Part wanted: the piece inside a rod actuator that holds its gearmotor and takes the lead screw's thrust.
- Datum: the lead screw's axis. Thrust up to 3500 N, either way, through a 19 mm needle bearing on each face.
- The screw's 6 mm journal runs in a bush, 8 mm outside and 6 mm long.
- Gearmotor: axis 25 mm to one side, 14 mm pilot, two M3 screws 20 mm apart across the line of centres. Its shaft stands out 18 mm and must carry an 8 mm wide gear beyond the 4 mm thick bearing.
- Two M4 screws, 17.5 mm either side of the screw's axis and across the line of centres, tie it to the actuator's tail.
- Surrounding bore: 54 mm, its centre 12.5 mm toward the motor.
- One motor lead, 3 mm thick, has to pass, and so does the oil that fills the space.
- 60 a year.

The motor's shaft settles the thickness: 18 mm less the gear's 8 and the bearing's 4 leaves 6 mm.

The thrust comes in at the centre and leaves through two screws 35 mm apart, so the plate works as a short beam. With the load spread over the bearing, the middle sees about 24 N m. Counting only the metal between the motor's bore and the near edge, that is roughly 160 N/mm². 6061 would leave a factor of 1.7; 7075-T6 leaves about three, for little more on a piece this small. It lies in oil, so it needs no coating.

The outline is a 53.8 mm disc, which drops into the bore with 0.1 mm all round. It is cut complete from one side in the vise, so the screw's and motor's bores share a set-up and the gears keep their centres. Two 6 mm holes pass the lead, in a grommet, and the oil.

The model, in CadQuery:

```python
"""Actuator plate. Carries the gear motor and the thrust bearings of the screw, which is on the origin."""

import cadquery as cq

ACT_BORE = 54
ACT_OFFSET = 12.5
ACT_PLATE = (39, 45)
ACT_POSTS = [(0, -17.5), (0, 17.5)]
ACT_WAY = (-17, 18.5)
JOURNAL_D = 6
GEAR_CENTRES = 25
ARM_MOTOR = (28, 75, 6, 18, 14, 20)  # body diameter and length, shaft diameter and length, pilot, bolt circle
CLEAR = {3: 3.4, 4: 4.5, 5: 5.5, 6: 6.6, 8: 8.5}
SIDES = (-1, 1)


t = ACT_PLATE[1] - ACT_PLATE[0]
plate = (
    cq.Workplane("XY")
    .moveTo(-ACT_OFFSET, 0)
    .circle(ACT_BORE / 2 - 0.1)
    .extrude(t)
    .faces(">Z")
    .workplane(origin=(0, 0, t))
    .pushPoints([(0, 0)])
    .hole(JOURNAL_D + 2)
    .pushPoints([(-GEAR_CENTRES, 0)])
    .hole(ARM_MOTOR[4])
    .pushPoints([(-GEAR_CENTRES, s * ARM_MOTOR[5] / 2) for s in SIDES])
    .hole(CLEAR[3])
    .pushPoints(ACT_POSTS)
    .hole(CLEAR[4])
    .pushPoints([ACT_WAY, (ACT_WAY[0], -ACT_WAY[1])])  # for the lead, and for the oil
    .hole(6)
)

result = plate
```
